- Drives the rod of a single-acting ram in a lift table. Oil at up to 125 bar acts from below; the space above is drained.
- Datum: the shoulder on the rod, which the piston pushes against. Depths run down from it.
- Rod: 25 mm seat, ending at 30 mm depth. Its shoulder is flat out to 36.9 mm diameter. A circlip has its upper face at 23 mm.
- Barrel: honed steel, 60 mm bore. With the ram fully in, a 5 mm oil port in its wall is centred at about 27 mm depth, and the floor is 5 mm below the rod's end.
- Bought seals: a 50 x 60 x 7 mm lip seal, guide tape 5.4 mm wide and 1.5 mm thick, and a 25 x 2.65 mm O-ring for the rod.
- The piston's upper face is also the ram's end stop, against the gland.
- 100,000 strokes of 486 mm. 1000 pieces a year.

I turn the piston from continuously cast ductile iron. It cuts cleanly, and its graphite is kind to a honed barrel if the guide tape ever wears through. Bore and grooves are cut in one chucking, so they share one axis.

The body is 59.6 mm in diameter, 0.2 mm clear of the barrel all round, and only tape and seal touch the wall. The lip seal sits in a 50 mm groove with the tape above it, on the drained side. The O-ring's groove is in the bore, so oil can't creep along the rod.

With the ram fully in, the port lies beside the piston's lower end. A full-size skirt would cover it, so the lowest 6 mm is turned down to 55.6 mm and oil gets in at once.

A recess 7 mm deep takes the circlip, which retains the piston. While the ram lifts, the thrust goes into the rod's shoulder: 12.5 x (2827 - 491) = 29.2 kN on about 514 mm², or 57 N/mm². At the end stop the gland holds the piston, and the circlip has to hold the rod against the oil on its end: up to 12.5 x 491 = 6.1 kN. On the 42 mm² wall of its 23.9 mm groove that is about 145 N/mm², which the rod's C45 steel bears.

CAD program (CadQuery, mm):

```python
"""Piston. z = 0 is its lower end, level with the rod's end; the rod's shoulder, from which depths run down, lies on z = 30."""

import cadquery as cq

BARREL_D = 73
BORE = 60
ROD_D = 40
SEAL_D = 50
SEAL_GROOVE = 8
CORD_GROOVE = 3.6
CORD_DEPTH = 2.1
PISTON_D = BORE - 0.4
PISTON_L = 30
PISTON_SEAT = 25
PISTON_RECESS = 7
PISTON_SEAL_Z = 11
PISTON_RING_Z = 22
BAND_Z = 22
BAND_D = 57
BAND_GROOVE = 5.6


def ring(outside, inside, length):
    """A round tube that stands on z = 0."""
    return cq.Workplane("XY").circle(outside / 2).circle(inside / 2).extrude(length)


def turned(*profile):
    """A profile of (radius, z) revolved about z."""
    return cq.Workplane("XZ").polyline(profile).close().revolve(360, (0, 0), (0, 1))


r, seat, nose = PISTON_D / 2, PISTON_SEAT / 2, PISTON_SEAL_Z - 3
piston = turned((ROD_D / 2 + 0.5, 0), (r - 2.5, 0), (r - 2, 0.5), (r - 2, nose - 2), (r, nose), (r, PISTON_L - 0.5), (r - 0.5, PISTON_L), (seat + 0.8, PISTON_L),
                (seat, PISTON_L - 0.8), (seat, PISTON_RECESS), (ROD_D / 2, PISTON_RECESS), (ROD_D / 2, 0.5))
for z, d, h in ((PISTON_SEAL_Z, SEAL_D, SEAL_GROOVE), (BAND_Z, BAND_D, BAND_GROOVE)):
    piston = piston.cut(ring(BARREL_D, d, h).translate((0, 0, z)))
piston = piston.cut(
    cq.Workplane("XY", origin=(0, 0, PISTON_RING_Z)).circle(seat + CORD_DEPTH).extrude(CORD_GROOVE / 2, both=True)
)

result = piston
```
